- One sheet of the fixed iron core in a small three-phase motor; the stack is 10 mm long.
- Datum: the motor's axis.
- Housing: 47 mm bore, in which the stack is bonded.
- Rotor: 31.4 mm over its banding, 16 magnets, each 5.2 mm wide before its edges are chamfered, with an estimated 0.9 T in the gap.
- Winding: 18 coils, one round each tooth, 17 turns of 0.5 mm wire, laid in from the bore side with slot paper.
- Rotor speed 3,030 rpm, so the field changes at 404 Hz.
- Torque on the whole stack: 0.29 N m.
- Needed: 30,000 sheets a year.

Thirty thousand sheets a year pay for a progressive die. The strip is M400-50A, 0.5 mm thick, coated with bonding varnish, so 20 sheets make the stack and no rivets cut the flux. The loss at 404 Hz is still to be measured.

The outside is 46.95 mm, which leaves a thin gap for adhesive. The 32 mm bore clears the banding by 0.3 mm.

Each tooth is 2.8 mm wide and takes most of one magnet's flux: 0.9 x 5.2 / 2.8 = 1.7 T, near what this steel carries well. Half of it turns each way into the back iron, about 1.8 mm deep, at 1.3 T.

What remains is slot. Two coil sides are 34 wires, or 6.7 mm² of copper in about 18 mm². The slot's mouth is 1.4 mm, so 0.5 mm wire passes, while the tooth tips still hold the coils. Inner corners have a 0.3 mm radius, which spares the punch and the paper.

The model, in FreeCAD:

```python
"""Stator lamination."""

import math
import FreeCAD as App
import Part
from FreeCAD import Vector

STATOR_SEAT, STATOR_D, STATOR_BORE = 47, 46.95, 32
SHEET = 0.5
SLOTS = 18
TOOTH_W, SHOE, SLOT_MOUTH, BACK_IRON, SLOT_R = 2.8, 0.9, 1.4, 1.8, 0.3


def slot_corners():
    """A stator slot about +x as (x, y, corner radius), from its mouth inside the bore round to the other side."""
    half = math.radians(180 / SLOTS)
    flank = lambda x: (x, x * math.tan(half) - TOOTH_W / 2 / math.cos(half), SLOT_R)
    shoe, back = STATOR_BORE / 2 + SHOE, STATOR_SEAT / 2 - BACK_IRON - 0.1
    side = [(STATOR_BORE / 2 - 1, SLOT_MOUTH / 2, 0), (shoe, SLOT_MOUTH / 2, SLOT_R), flank(shoe), flank(back)]
    return [(x, -y, r) for x, y, r in side] + side[::-1]


points = [Vector(x, y, 0) for x, y, _ in slot_corners()]
slot = Part.Face(Part.makePolygon(points + points[:1])).extrude(Vector(0, 0, SHEET))
corners = [e for e in slot.Edges if e.BoundBox.ZLength > SHEET / 2 and e.CenterOfMass.x > STATOR_BORE / 2]
slot = slot.makeFillet(SLOT_R, corners)

lamination = Part.makeCylinder(STATOR_D / 2, SHEET).cut(Part.makeCylinder(STATOR_BORE / 2, SHEET))
lamination = lamination.cut(
    [slot.rotated(Vector(0, 0, 0), Vector(0, 0, 1), i * 360 / SLOTS) for i in range(SLOTS)]
)

result = lamination
Part.show(result)
```
